The lid shuts a power spring into a rope drum for good and carries the drum's rear end on a steel shaft. Heights are from the drum's back face, inwards.

The drum is acetal, with a step of radius 48.6 and 1.6 deep round its mouth; the lid must end flush. The spring strip's edge runs at height 1.9. The shaft's tail is 7.8 mm across, up to a 16 mm shoulder at 5.5 that must not rub. The spring's inner tang reaches in to radius 5.7. A steel thrust washer, 8 x 14, bears on the outside.

The lid's bearing sees 31 N in use and 335 N in a proof pull, turning at up to 200 rpm for a moment. The closed drum is replaced whole, so it need never open. 20,000 a year.

Since the drum never opens again, the lid is welded in ultrasonically, which needs no screws and no room for them. That calls for the drum's own material, acetal, and acetal also runs well on the steel tail.

The disc is 97.2 mm across and fills the 1.6 mm step. That thickness alone would be a short bearing, so a hub rises inside the drum and makes the 8 mm bore 4.5 mm long. At the proof pull it bears 335 / (8 x 4.5) = 9 MPa.

The hub is 10.6 mm across, which keeps it 0.4 mm inside the spring's tang, and it ends 1 mm short of the shaft's shoulder. The strip's edge has 0.3 mm of room over the disc. The mould is a plain two-part one, gated on the back, clear of weld and washer.

The part in build123d (millimetres):

```python
"""Drum lid. It carries the drum's back bearing.

Heights are from the back of the whole balancer: the drum's back face is at LID_Z, 2.9, and +Z points into the drum.
"""

from build123d import *

THRUST_Z = 2.4
BACK_WASHER = (8, 14, 0.5)
LID_Z = THRUST_Z + BACK_WASHER[2]
LID_TOP = 4.5
LID_R, LID_HUB_D, LID_HUB_TOP = 48.6, 10.6, 7.4
TAIL_D = 8


def section(*corners, plane=Plane.XZ):
    """A closed outline through (u, v) corners; a third number rounds that corner."""
    with BuildSketch(plane) as outline:
        Polygon(*[c[:2] for c in corners], align=None)
        for u, v, r in (c for c in corners if len(c) == 3):
            fillet(outline.vertices().sort_by_distance((u, v))[0], r)
    return outline.sketch


# its rim is a shear joint for ultrasonic welding, drawn as it is once welded
with BuildPart() as lid:
    revolve(section((TAIL_D / 2, LID_Z), (LID_R, LID_Z), (LID_R, LID_TOP), (LID_HUB_D / 2, LID_TOP, 0.3), (LID_HUB_D / 2 - 0.1, LID_HUB_TOP),
                    (TAIL_D / 2, LID_HUB_TOP, 0.3)), Axis.Z)

result = lid.part
```
